The end of an arm's stroke is set by hand and must then repeat within 0.05 mm, several million times a year.

- The stop sits in an M6 x 1 thread through an 8 mm thick aluminium ear that moves with the arm. A 3 mm high M6 nut locks it on the far side.
- It lands on a fixed, hardened steel face 9 mm in diameter, square to its axis. That face lies 3 mm from the ear at the longest stroke and 9 mm at the shortest.
- It lands with up to 51 N. Landing should be softened, but the final position must be metal on metal.
- A spanner must reach the nut while the stop is held still.
- Indoors, with some grease. 600 a year.

The position must come from steel, and the soft landing from rubber. The tip has a 2.1 mm hole, 4.7 mm deep, for a rubber cord that stands slightly proud. The hole's mouth is widened to 2.6 mm, so the rubber swells into it and lets the steel close. The ring that remains, 4.6 by 2.6 mm, has 11.3 mm² and carries 51 N at 4.5 MPa.

Stainless 420 can be hardened, so the plain 2 mm point ahead of the thread is induction-hardened. A thread that ran to the tip would burr there.

The screw is turned from 7 mm hexagon bar, which leaves the head as it is. It is 32.5 mm long. At the longest stroke 12.5 mm stay free between nut and head, and 6.5 mm at the shortest, so a spanner fits on each.

The part in build123d (millimetres):

```python
"""Stop screw."""

from build123d import *

STOP_D = 6
STOP_TOP = 74.5
STOP_HEAD_AF = 7
STOP_HEAD_H = 6
STOP_RELIEF_D, STOP_RELIEF_L, STOP_CENTRE_D, STOP_CENTRE_DEPTH = 4.6, 2, 3, 2
STOP_POINT_L = 2  # a plain hardened point ahead of the thread
STOP_COLLAR_T = 1
BUFFER_D = 2
BUFFER_DEPTH = 4.7
BUFFER_ROOM = (2.6, 2.5)  # the rubber swells into it, so that steel meets steel
RETAINER_Y = (17, 41)
STOP_TIP = RETAINER_Y[1] + STOP_COLLAR_T
STOP_L = STOP_TOP - STOP_TIP


def turned(profile):
    """A solid of revolution about Z from (diameter, z) points."""
    with BuildPart(mode=Mode.PRIVATE) as part:
        with BuildSketch(Plane.XZ):
            Polygon(*[(d / 2, z) for d, z in profile], align=None)
        revolve(axis=Axis.Z)
    return part.part


def holes(points, along, *steps, mouth=0.0):
    """Cuts a stepped hole at each point: steps are (diameter, depth), and mouth is the lead-in chamfer."""
    profile, depth = [(0, 0)], 0
    for d, end in steps:
        profile += [(d + 2 * mouth, 0), (d, mouth)] if mouth and not depth else [(d, depth)]
        profile.append((d, end))
        depth = end
    tool = turned([*profile, (0, depth)])
    add([Plane(origin=point, z_dir=along).location * tool for point in points], mode=Mode.SUBTRACT)


neck = STOP_L - STOP_HEAD_H
with BuildPart() as screw:
    add(turned([(0, 0), (STOP_RELIEF_D, 0), (STOP_RELIEF_D, STOP_POINT_L), (STOP_D, STOP_POINT_L + 0.7), (STOP_D, neck - STOP_RELIEF_L),
                (STOP_RELIEF_D, neck - STOP_RELIEF_L), (STOP_RELIEF_D, neck), (0, neck)]))
    with BuildSketch(Plane.XY.offset(neck)):
        RegularPolygon(STOP_HEAD_AF / 2, 6, major_radius=False)
    extrude(amount=STOP_HEAD_H)
    holes([(0, 0, STOP_L)], (0, 0, -1), (STOP_CENTRE_D, STOP_CENTRE_DEPTH))
    holes([(0, 0, 0)], (0, 0, 1), BUFFER_ROOM, (BUFFER_D + 0.1, BUFFER_DEPTH))

result = screw.part
```
